- Fixes a hollow float on a cable so that it can't slide along it.
- Cable: 11 mm across, with a smooth jacket.
- The float's bore is 15.0 mm at its end face and narrows to 14.8 mm at 12 mm depth. The flat end face round it is 21.9 mm across.
- One grommet goes into each end of the float, pushed in along the cable by hand or in a simple press.
- The float lifts with about 3 N, which may act along the cable.
- Pool water and sun, with the cable bending at the float's ends.
- 40,000 a year.

Friction has to hold 3 N, so the part is a rubber plug squeezed between cable and float. Its bore is 10.5 mm and its outside 15.3 mm, which makes a wall of 2.4 mm. Fitted, the gap is 2.0 mm at the mouth and 1.9 at the bottom, so the rubber is compressed by 17 to 22%. That grips both surfaces without glue.

The plug is 12 mm long, with a bevelled tip to start it in the bore. A head 20 mm across and 6 mm high stops on the float's end face and shows that the plug is home. It also keeps the bending cable off the hard edge.

The rubber is black EPDM. Sun and ozone crack NBR where it is stretched, and here the bore is stretched by 5% round the cable, and further where the cable bends. EPDM withstands both, and pool water too.

The mould parts at the shoulder under the head, so no flash lies on the faces that grip.

The part in OpenSCAD (millimetres):

```openscad
// Grommet, in black EPDM. Its plug is squeezed between the cable and the float.

$fn = 96;

cable_d = 11;
grommet_d = 15;
grommet_sink = 12;
grommet_rim = 10;
grommet_head = 6;

bore = cable_d / 2 - 0.25;
seat = grommet_d / 2 + 0.15;

module grommet() {
    rotate_extrude()
        polygon([
            [bore, -grommet_sink],
            [seat - 0.6, -grommet_sink],
            [seat, 1 - grommet_sink],
            [seat, 0],
            [grommet_rim, 0],
            [grommet_rim, grommet_head - 2],
            [grommet_rim - 2, grommet_head],
            [bore, grommet_head]
        ]);
}

grommet();
```
